Behind a window in the robot's rear panel we want a recessed switch panel, so that nothing knocks the switches. The panel is 2 mm thick, the window 204 wide and 73 high. Datum: middle of the window's lower edge; sideways is positive to the left, seen from behind the robot.

- Four snap-in rocker switches at 88, 18, 0 and −18, all 31 up. They need cut-outs of 12.8 × 19.2 in sheet of about 1.5 mm, stand 5 mm proud and reach 17 mm back.
- Light pipes of 5 mm at (38, 31), (−37, 36), (−37, 26) and (−88, 39).
- A lamp board behind, with holes at (−94, 87), (−17, 87) and (60, 87).
- Panel holes of 4.5 mm at (±80, 85).

No gap wider than 2 mm may show through the window. Fingers push with perhaps 20 N. 4,000 a year.

The snap-in switches set the sheet at 1.5 mm. In 5052 it folds without cracking, so the tray is laser cut, bent three times and powder coated.

Its face lies 12.5 mm below the panel's outer surface, and the rockers end 7.5 mm inside. Rims at both sides and the bottom reach forward to the panel's inner face and close the recess, but for bend reliefs 2.7 mm square in the lower corners. Seen at a slant, these leave 1.2 × 1.2 mm open between the rims, 1.7 mm across, where 2 mm is allowed; reliefs of 4.5 mm would leave 3 × 3 mm, 4.2 mm across. The inside radius is 1 mm, so the bends take up 2.5 mm and end within the reliefs. At 1.5 mm they would take up 3 mm and run into each other there. The rims stand 1.5 mm outside the window's edges, so small errors do not show. The top needs no rim: the face runs on 24 mm above the window, behind the panel.

That upper strip does the fixing. Two 7.1 mm holes take pressed-in M4 standoffs, 12 mm long, which set the recess and receive screws through the panel. Three 4.2 mm holes take standoffs for the lamp board; at 20 mm they keep it 3 mm behind the switches' terminals. The lamp holes are reamed, as the light pipes are pressed in.

CAD program (FreeCAD, mm):

```python
"""Switch tray, placed as in the robot: X points inward from the panel, Y to the left and Z up.
The brief's datum, the middle of the window's lower edge, lies at y = 0, z = 335; the panel's outer face lies at x = -226."""

import math

import FreeCAD as App
import Part
from FreeCAD import Vector

CELL = 480  # pitch along X: the gauge of the Y wheels, and the reach of the cantilever
OVERHANG = 41  # from the outer face of a wheel's plate to the middle of its tread; hubs, pulleys and covers count from that face too
SKIN = 2
END_X = CELL / 2 - OVERHANG
STANDOFF = 25  # covers stand this far off their plates, over the belts
CLINCH_POST = {3: 4.2, 4: 7.1}  # holes for self-clinching standoffs
REAR_X = -(END_X + STANDOFF + SKIN)
REAR_Z = (20, 432)
WINDOW_W, WINDOW_Z, RECESS, TRAY_T = 204, (335, 408), 12, 1.5
TRAY_BEND, TRAY_RELIEF = 1, 2.7  # inside radius; the square reliefs in the lower corners just clear the bends, and leave 1.7 open between the rims
TRAY_X = REAR_X + SKIN + RECESS - TRAY_T
TRAY_SCREWS = [(s * 80, 420) for s in (-1, 1)]
ROCKER_Z, ROCKERS, ROCKER_CUT = 366, (88, 18, 0, -18), (12.8, 19.2)
LAMPS, LAMP_D = [(38, 366), (-37, 371), (-37, 361), (-88, 374)], 5
PANEL_BOARD_POSTS = [(-94, 422), (60, 422), (-17, 422)]


def outline(points):
    """A face through corners (x, y) or (x, y, radius)."""
    corners = [Vector(p[0], p[1], 0) for p in points]
    bends = []  # start, middle and end of each corner's arc; a sharp corner has one point
    for i, p in enumerate(points):
        corner = corners[i]
        if len(p) == 2:
            bends.append([corner])
            continue
        r = p[2]
        before = (corners[i - 1] - corner).normalize()
        after = (corners[(i + 1) % len(corners)] - corner).normalize()
        angle = before.getAngle(after) / 2
        start = corner + before * (r / math.tan(angle))
        middle = corner + (before + after).normalize() * (r / math.sin(angle) - r)
        end = corner + after * (r / math.tan(angle))
        bends.append([start, middle, end])
    edges = []
    for bend, following in zip(bends, bends[1:] + bends[:1]):
        if len(bend) == 3:
            edges.append(Part.Arc(*bend).toShape())
        edges.append(Part.LineSegment(bend[-1], following[0]).toShape())
    return Part.Face(Part.Wire(edges))


def folded(points, t, r):
    """The section of a folded sheet that lies to the left of the line through points, with inner radius r.
    The line turns left at every bend."""
    p = [Vector(x, y, 0) for x, y in points]
    left = [Vector(a.y - b.y, b.x - a.x, 0).normalize() for a, b in zip(p, p[1:])]
    first, last = p[0] + left[0] * t, p[-1] + left[-1] * t
    near, far = [points[0]], [(first.x, first.y)]
    for q, a, b in zip(p[1:], left, left[1:]):
        inner = q + (a + b) * (t / (1 + a.dot(b)))
        near.append((q.x, q.y, r + t))
        far.append((inner.x, inner.y, r))
    return outline(near + [points[-1], (last.x, last.y)] + far[::-1])


def holes(points, d):
    """Holes through the tray's back at points (y, z)."""
    return [Part.makeCylinder(d / 2, 3 * TRAY_T, Vector(TRAY_X - TRAY_T, y, z), Vector(1, 0, 0)) for y, z in points]


half, low, top, rim = WINDOW_W / 2 + 2 * TRAY_T, WINDOW_Z[0] - 2 * TRAY_T, REAR_Z[1], TRAY_T - RECESS
back = TRAY_X + TRAY_T
front = TRAY_X + rim

# the back with a rim along each upright edge
section = folded([(front, -half), (back, -half), (back, half), (front, half)], TRAY_T, TRAY_BEND)
section.translate(Vector(0, 0, low + TRAY_RELIEF))
sides = section.extrude(Vector(0, 0, top - low - TRAY_RELIEF))

# the back with the lower rim
reach = half - TRAY_RELIEF
section = folded([(front, low), (back, low), (back, top)], TRAY_T, TRAY_BEND)
section.Placement = App.Placement(Vector(0, reach, 0), App.Rotation(Vector(1, 0, 0), 90))
bottom = section.extrude(Vector(0, -2 * reach, 0))

tray = sides.fuse(bottom).removeSplitter()

cuts = [
    Part.makeBox(3 * TRAY_T, ROCKER_CUT[0], ROCKER_CUT[1],
                 Vector(TRAY_X - TRAY_T, y - ROCKER_CUT[0] / 2, ROCKER_Z - ROCKER_CUT[1] / 2))
    for y in ROCKERS
]
cuts += holes(LAMPS, LAMP_D)
cuts += holes(TRAY_SCREWS, CLINCH_POST[4])
cuts += holes(PANEL_BOARD_POSTS, CLINCH_POST[3])

result = tray.cut(cuts).removeSplitter()
Part.show(result)
```
